- Job: the open channel of a floating litter collector. It leads surface water aft into a net. 100 a year, in sea water, knocked about.
- Datum: x aft, y from the centre plane, z from the water line.
- Litter: 400 mm wide, drawing 35 mm, also when the stern is lifted a few degrees.
- Floats: 220 mm across, axes at y ±390, z 0.
- Deck: rests on side wings sloping 32° down and outward. Its crease underneath is at y ±283, z 188 at x 240.
- Through the wings: 35 mm straps at (-125, ±322) and (170, ±340); 68 x 10 mm posts at (191, ±316).
- Net guides: M6 bolts in the walls at x 224, heights -140, -62 and 92. Full net pulls 150 N aft.
- Pump cradle below: top at z -112, M8 bolts at x -42 and 85, y ±148. Thrust 200 N forward.
- Pump nozzle: slides in from the front. Its mouth is 323 x 34 mm and ends up centred at x 188, z -152.

At 100 a year one thermoforming tool is affordable, and HDPE takes knocks and can be welded. The wall is 7 mm, and the sides have 3° of draft. They stand 534 mm apart at the water line aft and a little more forward. That passes 400 mm litter and still clears each float, by 6 mm at the stern and about 1 mm near the bow.

The floor rises from a lip at z -94 to a crest at -73, twice the depth that a bottle draws. Behind the crest it falls to -106, so it stays deep when the stern lifts. At x 177 it steps down to -200, and a 340 x 54 mm window in the step lets the nozzle through with 8 mm to spare at each end.

Formed sheet varies in thickness, so the shelf is routed to 6 mm where the cradle sits. That gives the four bolts flat faces at z -112. The strap slots are 40 x 8 mm. The floor meets the walls on a 15 mm radius.

The model, in CadQuery:

```python
"""Hull."""

import math
import cadquery as cq

STRAPS = {"front": (-125, 322), "rear": (170, 340)}  # middle of each strap's slot in the wing
SLOT_L, SLOT_W = 40, 8
WALL = 7
LIP_X, REAR = -328, 240
DECK_Z = 195
DECK_Y = 285
WING_A = 32
CROWN_R, CROWN_A, HORN_R, HORN_A = 1800, 13, 300, 72  # the deck falls forward on two arcs
WING_EDGE, WING_R = [(-275, 302), (-90, 354), (REAR, 364)], 700
SIDE_Y, DRAFT, RIM_R, BILGE_R = 267, 3, 13, 15
CREST_X, CREST_Z, SHELF_X, SHELF_Z, STEP_X, WELL_Z = -140, -71, -85, -106, 177, -200  # the floor falls behind the crest, so it stays deep when the ropes lift the stern
FLOOR = [(-420, -105, 0), (CREST_X, CREST_Z, -60), (SHELF_X, SHELF_Z, 40), (STEP_X, SHELF_Z, -14), (STEP_X + 5, WELL_Z, 20), (420, WELL_Z, 0)]  # ramp, crest, shelf, step and jet well: x, z, radius
JET_WINDOW, JET_WINDOW_Z = (340, 54), -156
LAND_T, LAND_X, LAND_W = 6, (-104, 110), 52  # the shelf is routed to this thickness where the cradle hangs
POST_Y, POST_T, POST_LEG, POST_SLOT = 316, 10, (157, 225), 78
GUIDE_BOLTS = [(224, -140), (224, -62), (224, 92)]
CRADLE_Y = 120
FLANGE_W = 42
CRADLE_BOLT_Y = 148
CRADLE_TOP = SHELF_Z - LAND_T
HANGER_X = (-42, 85)
CLEAR = {6: 6.6, 8: 9}  # ISO 273 clearance holes


def tan(angle):
    return math.tan(math.radians(angle))


def cos(angle):
    return math.cos(math.radians(angle))


def sin(angle):
    return math.sin(math.radians(angle))


def both_sides(points):
    return [*points, *[(x, -y) for x, y in reversed(points) if y]]


def outline(points, radii=()):
    """A polygon; radii pairs a corner with its radius."""
    wire = cq.Wire.makePolygon([cq.Vector(x, y) for x, y in points], close=True)
    sketch = cq.Sketch().face(wire)
    for (x, y), radius in radii:
        sketch = sketch.vertices(cq.selectors.NearestToPointSelector((x, y, 0))).fillet(radius).reset()
    return sketch


def wing_z(y, drop=0.0):
    """Height, at the rear, of the surface that lies drop under the deck's top."""
    return DECK_Z - max(drop, drop / cos(WING_A) + (abs(y) - DECK_Y) * tan(WING_A))


def along_crown(section, horn_section):
    rear = cq.Workplane("YZ", origin=(REAR, 0, 0))
    crown_z, horn_z = DECK_Z - CROWN_R, DECK_Z - HORN_R
    straight = rear.placeSketch(section).extrude(160)
    crown = rear.placeSketch(section).revolve(CROWN_A, (0, crown_z), (-1, crown_z))
    horn = (
        rear.placeSketch(horn_section)
        .revolve(HORN_A, (0, horn_z), (-1, horn_z))
        .rotate((REAR, 0, crown_z), (REAR, -1, crown_z), CROWN_A)
    )
    return straight.union(crown).union(horn)


def cross_section(half, corner, radius):
    points = [*half, (420, 450), (-420, 450), *[(-y, z) for y, z in reversed(half)]]
    return outline(points, [(corner, radius), ((-corner[0], corner[1]), radius)])


def above_hull(drop):
    """All that lies above the hull's wet side, or above a surface drop under it."""
    side = SIDE_Y + drop / cos(DRAFT)
    ridge_z = (wing_z(420, WALL + drop) + (420 - side) * tan(WING_A)) / (1 + tan(DRAFT) * tan(WING_A))
    ridge = (side + ridge_z * tan(DRAFT), ridge_z)
    sections = [
        cross_section([(side + low * tan(DRAFT), low), ridge, (420, wing_z(420, WALL + drop))], ridge, RIM_R - drop)
        for low in (-300, DECK_Z - HORN_R + 20)
    ]
    corners = []
    for k, (x, z, _) in enumerate(FLOOR):
        legs = [
            cq.Vector(b[0] - a[0], b[1] - a[1]).normalized()
            for a, b in zip(FLOOR[max(k - 1, 0):], FLOOR[max(k, 1):k + 2])
        ]
        way = (legs[0] + legs[-1]) * (drop / (1 + legs[0].dot(legs[-1])))
        corners.append((x + way.y, z - way.x))
    floor = outline(
        [*corners, (corners[-1][0], 400), (corners[0][0], 400)],
        [(c, abs(r + drop)) for c, (_, _, r) in zip(corners, FLOOR) if r],
    )
    behind_lip = cq.Workplane(origin=(LIP_X - 10, 0, 0)).box(1000, 1000, 1000, centered=(False, True, True))
    room = (
        along_crown(*sections)
        .intersect(behind_lip)
        .intersect(cq.Workplane("XZ").placeSketch(floor).extrude(500, both=True))
    )
    bed = room.faces().filter(lambda f: abs(f.Center().y) < 1 and f.Center().z < 0)
    return bed.edges().filter(lambda e: abs(e.Center().y) > 200).fillet(BILGE_R + drop)


def hull_plan():
    """Hull seen from above: its front edge, then the wings."""
    return outline(
        both_sides([(LIP_X, WING_EDGE[0][1]), *WING_EDGE]),
        [(p, WING_R) for p in both_sides([WING_EDGE[1]])],
    )


def wall_plane(side):
    """The wet face of a side wall at the rear: z points into the channel."""
    return cq.Plane(origin=(0, side * SIDE_Y, 0), xDir=(1, 0, 0), normal=(0, -side * cos(DRAFT), sin(DRAFT)))


HANGERS = both_sides([(x, CRADLE_BOLT_Y) for x in HANGER_X])

wing_slots = (
    cq.Workplane("XY")
    .pushPoints(both_sides(list(STRAPS.values())))
    .slot2D(SLOT_L, SLOT_W)
    .pushPoints(both_sides([(sum(POST_LEG) / 2, POST_Y)]))
    .slot2D(POST_SLOT, POST_T + 0.4)
    .extrude(300)
)

jet_window = cq.Workplane("YZ", origin=(STEP_X, 0, JET_WINDOW_Z)).slot2D(*JET_WINDOW).extrude(20, both=True)

cradle_lands = (
    cq.Workplane("XY", origin=(0, 0, CRADLE_TOP))
    .pushPoints(both_sides([(sum(LAND_X) / 2, CRADLE_Y + FLANGE_W / 2)]))
    .rect(LAND_X[1] - LAND_X[0], LAND_W)
    .extrude(-WALL)
    .edges("|Z")
    .fillet(10)
)

hanger_holes = (
    cq.Workplane("XY", origin=(0, 0, SHELF_Z))
    .pushPoints(HANGERS)
    .circle(CLEAR[8] / 2)
    .extrude(2 * WALL, both=True)
)

hull = (
    cq.Workplane("XY")
    .placeSketch(hull_plan())
    .extrude(300, both=True)
    .intersect(above_hull(WALL))
    .cut(above_hull(0))
    .cut(wing_slots)
    .cut(jet_window)  # the outlet passes through the step
    .cut(cradle_lands)
    .cut(hanger_holes)
)
for side in (-1, 1):
    guide_holes = (
        cq.Workplane(wall_plane(side))
        .pushPoints([(x, side * h) for x, h in GUIDE_BOLTS])
        .circle(CLEAR[6] / 2)
        .extrude(2 * WALL, both=True)
    )
    hull = hull.cut(guide_holes)

result = hull
```
